A 16 litre disinfectant tank in a robot has an opening of 204 x 228 mm with 25 mm corners in its flat roof, and this lid closes it. From the opening's centre, M4 threads in the roof lie at x = ±117 with y = ±28 and ±84, and at y = ±129 with x = 0 and ±70. Two 50 mm pipes pass through at (0, -82) and (68, 75), in push-in seals made for 60 mm holes, and a level probe with an M12 x 1.5 thread screws in at (-56, -36). A foam gasket 9 mm wide and 6 mm thick runs round the opening. A shelf lies 20 mm above the roof. When overfilled, the liquid stands 117 mm above the roof in the pipe. 100 lids are needed a year.

Overfilling lifts the lid with about 53 N, which fourteen screws share easily. Tightness decides the shape.

The gasket lies in a groove 10 mm wide and 4.4 mm deep in the underside. The lid is screwed down until it meets the roof, so the foam is always squeezed from 6 to 4.4 mm, or 27%, however hard the screws are turned. The screw holes lie outside the groove and stay dry.

PVC sheet resists the disinfectant and machines cleanly. At 12 mm it gives the pipe seals a long seat and the probe a full thread, leaves 7.6 mm over the groove, and stays 8 mm below the shelf. The lid overlaps the opening by 21 mm all round.

Outline, groove and pipe holes are routed with the underside up, in one clamping. The tightest places are beside the groove: 1.75 mm remain to the screw holes and 2.5 mm to the filler's hole.

The part in CadQuery (millimetres):

```python
"""Tank lid. Is screwed down onto the tank's roof; its groove sets the gasket's squeeze.
The opening's centre lies at x = 0, y = -20, and the lid's underside at z = 0."""

import cadquery as cq

CLEAR = {3: 3.4, 4: 4.5, 5: 5.5, 6: 6.6, 8: 9}


def both(x, y):
    """A place and its mirror image across the robot."""
    return [(-x, y), (x, y)]


HATCH_Y, HATCH_W, HATCH_L, HATCH_R, HATCH_SEAT = -20, 204, 228, 25, 21
LID_T = 12
GASKET_LINE = 5.5
GASKET_GROOVE_W = 10
GASKET_GROOVE_H = 4.4
LID_SCREW_LINE = 15
LID_SCREWS = [(x, HATCH_Y + v) for x, _ in both(HATCH_W / 2 + LID_SCREW_LINE, 0) for v in (-84, -28, 28, 84)]
LID_SCREWS += [(x, HATCH_Y + k * (HATCH_L / 2 + LID_SCREW_LINE)) for k in (-1, 1) for x in (-70, 0, 70)]
FILLER_AT = (0, -102)
FILLER_D = 50
PIPE_SEAL_WALL = 5
TANK_PROBE_AT = (-56, -56)
OVERFLOW_AT = (68, 55)


def hatch(grow, height):
    return (
        cq.Workplane("XY", origin=(0, HATCH_Y, 0))
        .rect(HATCH_W + 2 * grow, HATCH_L + 2 * grow)
        .extrude(height)
        .edges("|Z")
        .fillet(HATCH_R + grow)
    )


LID_HOLES, LID_HOLE_D = [FILLER_AT, OVERFLOW_AT], FILLER_D + 2 * PIPE_SEAL_WALL

groove = hatch(GASKET_LINE + GASKET_GROOVE_W / 2, GASKET_GROOVE_H).cut(
    hatch(GASKET_LINE - GASKET_GROOVE_W / 2, GASKET_GROOVE_H)
)

lid = (
    hatch(HATCH_SEAT, LID_T)
    .copyWorkplane(cq.Workplane("XY", origin=(0, 0, LID_T)))
    .pushPoints(LID_HOLES)
    .hole(LID_HOLE_D)
    .pushPoints([TANK_PROBE_AT])
    .hole(12)  # tapped M12 x 1.5
    .pushPoints(LID_SCREWS)
    .hole(CLEAR[5])
    .cut(groove)
)

result = lid
```
